Four of these screws hold the front cover of an insulated electrical wall box to its base. An installer undoes them with a flat screwdriver. The box stands in damp places and is rated IP55, and nothing metallic may lead from outside to the live parts.

Depths count from the face under the screw's head.

- Cover: 3 mm thick here, with an 8.4 mm hole. A recess 11.8 mm across and 1.2 mm deep holds an 8 × 1.5 mm O-ring, which the head must squeeze.
- Base: a plastic tower with an internal thread, 8 mm across with a pitch of 2 mm, from 3 mm down to a blind end at 21 mm.
- Room for the head: a well 37 mm deep, with a clear radius of 7.1 mm round the axis.
- Quantity: 20,000 a year.

A steel screw would carry a conducting path through an insulated box, and could rust. I mould this one in glass-filled polyamide, which does neither and is stiff enough for a coarse thread.

The head is 14 mm across. It covers the 11.8 mm recess and still bears on a ring 1.1 mm wide, so it stops on the cover with the O-ring squeezed by 0.3 mm. The shank is 19 mm long: 3 mm pass the cover, 16 mm engage the tower, and 2 mm stay free at the bottom, so the screw cannot bottom out before the head seats.

A solid 8 mm shank would cool slowly and form voids. A 3 mm core from the tip leaves a wall of 2.5 mm, measured over the thread. The core ends 1 mm below the head's seat, and the slot's floor lies 1.3 mm above it, so 2.3 mm of material keeps water out. The slot is 10 mm long and 1.6 mm wide.

The part in build123d (millimetres):

```python
"""Cover screw."""

from math import radians, tan
from build123d import *

CUT = Mode.SUBTRACT
ON_PLANE = (Align.CENTER, Align.CENTER, Align.MIN)
DRAFT, FINE_DRAFT = 1, 0.5
FINE_ROOT_R = 0.5
COVER_SCREW = 8
COVER_SCREW_LENGTH = 19
COVER_SCREW_HEAD = (14, 3.5)
SCREW_SLOT = (10, 1.6, 1.3)
SCREW_CORE = 3


def around(middle, size):
    return middle - size / 2, middle + size / 2


def lean(depth, draft=FINE_DRAFT):
    return depth * tan(radians(draft))


def block(x, y, z, draft=0, mode=Mode.ADD):
    """A rectangle x by y at z[0], extruded to z[1]; it narrows on the way by the draft."""
    by = lean(abs(z[1] - z[0]), draft)
    plane = Plane((sum(x) / 2, sum(y) / 2, z[0]), x_dir=(1, 0, 0), z_dir=(0, -1 if z[1] > z[0] else 1, 0))
    w, h = abs(x[1] - x[0]), abs(y[1] - y[0])
    with Locations(plane):
        Wedge(w, abs(z[1] - z[0]), h, by, by, w - by, h - by, align=(Align.CENTER, Align.MIN, Align.CENTER), mode=mode)


def rounds(points, diameter, z, draft=0, mode=Mode.ADD):
    """Round bosses or holes of that diameter at z[0], narrowing by the draft to z[1]."""
    length = abs(z[1] - z[0])
    with Locations(*[Location((x, y, z[0]), (0 if z[1] > z[0] else 180, 0, 0)) for x, y in points]):
        if draft:
            Cone(diameter / 2, diameter / 2 - lean(length, draft), length, align=ON_PLANE, mode=mode)
        else:
            Cylinder(diameter / 2, length, align=ON_PLANE, mode=mode)


def disc(diameter, z, draft=0, mode=Mode.ADD):
    rounds([(0, 0)], diameter, z, draft, mode)


def level_edges(part, z):
    return part.edges().filter_by_position(Axis.Z, z - 0.001, z + 0.001)


length, width, floor = SCREW_SLOT
with BuildPart() as screw:
    disc(COVER_SCREW_HEAD[0], (0, COVER_SCREW_HEAD[1]), DRAFT)
    fillet(screw.edges().group_by(Axis.Z)[-1], 1)
    disc(COVER_SCREW, (0, -COVER_SCREW_LENGTH))
    chamfer(screw.edges().group_by(Axis.Z)[0], 0.8)
    disc(SCREW_CORE, (-COVER_SCREW_LENGTH, -1), FINE_DRAFT, CUT)
    block(around(0, length), around(0, width), (COVER_SCREW_HEAD[1], floor), DRAFT, CUT)
    fillet([level_edges(screw, 0).sort_by(SortBy.LENGTH)[0], *level_edges(screw, -1), *level_edges(screw, floor)], FINE_ROOT_R)

result = screw.part
```
